The cell in a toy's removable battery must be shut away from children for good, and this part closes the top of its nylon tray. With the tray's rim as zero height and its front outside face as zero length, the tray is 17.9 mm wide with 0.6 mm walls, open from 0.6 to 32.8 mm, followed by a 1.1 mm end plate from which a 7.9 mm wide tower rises, its front slotted 4.5 mm wide for the leads to the battery's plug, whose underside is 2.65 mm above the rim; the cell's top is 0.8 mm below the rim and may swell up to it. The battery slides into a bay whose roof is 1.05 mm above the rim at length 32.7 and slopes half a degree lower toward the front, and a catch under the tray at length 25.7, 0.65 mm deep, must not lift out of its window by itself; 200,000 are made yearly.

Closing for good means a weld, so the lid is nylon like the tray and lies flat on its rim. It is a plate 0.6 mm thick, 17.9 mm wide and 33.7 mm long, notched 8.1 mm wide at the rear to pass the tower. The plate alone would not shut the case: above it the tower's slot would stay open, 4.5 mm wide and 2.05 mm high up to the plug, and a child could reach the leads through it with a pin. A tongue therefore runs from the notch's front edge into the slot, 4.3 mm wide, 0.5 mm thick and flush with the tower's front, and rises to 2.5 mm above the rim. It leaves 0.1 mm at each side and 0.15 mm under the plug, too little for a pin.

Four lips, 0.5 mm deep, drop just inside the tray's side walls with 0.05 mm of play, two on each side. They hold the lid sideways while it is welded, and are short enough to stay above a new cell. A cell that has swollen to the rim still clears the side lips, because its long edges are rounded, but a lip at the front would dig about 0.4 mm into its end. The front therefore has none, and the welding jig lines up the front faces of lid and tray instead.

The plate alone would leave nearly 0.4 mm under the bay's roof at the catch. Two skids there, one near each side, rise to 0.8 mm above the rim and cut the gap to about 0.2 mm, well under the catch's 0.65 mm. The catch therefore leaves its window only when a pull flexes the parts. The skids are ramped at both ends so that they slide in and out, and they sit near the side walls, which back them up.

The part in build123d (millimetres):

```python
"""Battery lid. z = 0 lies on the tray's rim, to which it is welded; its lips find the tray's walls. The tray's front outside face, zero length in the brief, is at y = -16.3, and +y runs to the rear."""

from build123d import *

TUNNEL_ROOF = 13.6
CATCH_Y = 9.4
CELL_T = 8
CELL_SWELL = 0.8
TRAY_W, TRAY_Z, TRAY_WALL, TRAY_FRONT, TRAY_END, TRAY_END_T, TRAY_R = 17.9, 3.15, 0.6, -16.3, 16.5, 1.1, 1.3
TRAY_TOP = TRAY_Z + TRAY_WALL + CELL_T + CELL_SWELL
LID_LIP = 0.5
TOWER_W = 7.9
TOWER_FRONT = TRAY_END
TONGUE_W, TONGUE_T, TONGUE_TOP = 4.3, 0.5, 2.5


def prism(profile, width):
    """A profile of (x, z), extruded evenly to both sides along Y."""
    with BuildPart() as body:
        with BuildSketch(Plane.XZ):
            Polygon(*profile, align=None)
        extrude(amount=width / 2, both=True)
    return body.part


rear, inside = TRAY_END + TRAY_END_T - 0.2, TRAY_W / 2 - TRAY_WALL - 0.05
with BuildPart() as lid:
    with BuildSketch() as outline:
        with Locations((0, (TRAY_FRONT + rear) / 2)):
            Rectangle(TRAY_W, rear - TRAY_FRONT)
        fillet(outline.vertices().group_by(Axis.Y)[0], TRAY_R)
        with Locations((0, TOWER_FRONT - 0.1)):
            Rectangle(TOWER_W + 0.2, 2, align=(Align.CENTER, Align.MIN), mode=Mode.SUBTRACT)
    extrude(amount=TRAY_WALL)
    with BuildSketch():
        with GridLocations(2 * inside - TRAY_WALL, TRAY_END - TRAY_FRONT - 9, 2, 2):  # none at the front, where a lip would dig into a swollen cell
            Rectangle(TRAY_WALL, 5)
    extrude(amount=-LID_LIP)
    # a tongue from the notch's front edge shuts the tower's slot up to the plug
    add(prism([(TOWER_FRONT - 0.2, 0), (TOWER_FRONT + TONGUE_T, 0), (TOWER_FRONT + TONGUE_T, TONGUE_TOP),
               (TOWER_FRONT, TONGUE_TOP), (TOWER_FRONT, TRAY_WALL), (TOWER_FRONT - 0.2, TRAY_WALL)], TONGUE_W), rotation=(0, 0, 90))
    skid = TUNNEL_ROOF - 0.25 - TRAY_TOP  # two skids under the bay's roof keep the catch down in its window
    with Locations((0, CATCH_Y)), GridLocations(TRAY_W - 3 * TRAY_WALL, 0, 2, 1):
        add(prism([(-3, TRAY_WALL), (-1.5, skid), (2, skid), (3, TRAY_WALL)], 2 * TRAY_WALL), rotation=(0, 0, 90))

result = lid.part
```
